The rotor of a small servo motor needs somewhere to add balancing putty, and something to shut the ends of its magnets. One part at each end should do both; that makes 40,000 a year.

It goes on a 22.03 mm shaft seat and lies against the end of a steel rotor core 35.5 mm in diameter. Magnets surround the core, out to 42.5 mm. The stator's bore is 44 mm, and nothing may touch it at 5000 rpm. At the front end a 25 mm shaft collar stands 2 mm from the core, and the part fills that space. At the rear end a bearing 35 mm in outside diameter stands 2.5 mm behind the part. The core is 49 mm long. Its keyway, 4.1 mm wide, runs right through and reaches 12.9 mm from the axis; the 4 mm key in it is 20 mm long and reaches 12.5 mm. It must not lead the magnets' field round their ends. The putty has to be reached from outside with the rotor finished.

Brass is the choice because steel would short the field at the magnets' ends. The ring is pierced and blanked from 2 mm strip, which is just the space between collar and core, and tumbled to take off the burrs.

- At 41 mm outside it covers most of the magnets' thickness and stays 1.5 mm from the stator all round.
- The 22.15 mm bore slides over the shaft seat with 0.12 mm of play.
- Twelve 3 mm holes lie on a 31.5 mm circle, so they reach from 14.25 to 17.25 mm radius. That is outside the collar, where they can be filled at the front, and inside the core's edge, which closes their backs. Each becomes a cup for 14 mm³ of putty.
- At the rear the cups can't be reached with the rotor finished, as they should be: the bearing covers them out to 17.5 mm radius. So the rotor is balanced on its bearing seats with core, magnets and both rings in place, and that bearing is pressed on when the putty has set.
- With a cup every 30 degrees, a correction can be split between two neighbours.
- The cups are far too small to make up for the core's keyway. It lacks 2.7 g of steel at 11.9 mm radius, and the key puts back 0.94 g at 11.7 mm, which leaves 21 g mm, over 10 at each end. A cup of putty at 2 g/cm³ gives 0.0141 × 2 × 15.75 = 0.44 g mm, and the six cups of one half together 1.7. So the core's designer is asked for a groove in the bore opposite the keyway, 4.1 mm wide, 1.3 mm deep and as long as the core. It takes out 1.9 g at 11.6 mm radius, which is 22 g mm. The cups then only trim what is left, about 1 g mm or half of that at each end. The groove ends at 12.3 mm radius, short of the cups, so the ring needs no change for it. The core still lacks it, and no rotor should be made before it is there, because the cups alone can't balance one.

The part in CadQuery (millimetres):

```python
"""Balance ring."""

import cadquery as cq

CORE_BORE = 22
BALANCE_D, BALANCE_T, BALANCE_HOLES, BALANCE_HOLE, BALANCE_PCD = 41, 2, 12, 3, 31.5
BALANCE_BORE = CORE_BORE + 0.15

result = (
    cq.Workplane("XY")
    .circle(BALANCE_D / 2)
    .circle(BALANCE_BORE / 2)
    .polarArray(BALANCE_PCD / 2, 0, 360, BALANCE_HOLES)
    .circle(BALANCE_HOLE / 2)  # these take the balancing putty, before the rear bearing goes on
    .extrude(BALANCE_T)
)
```
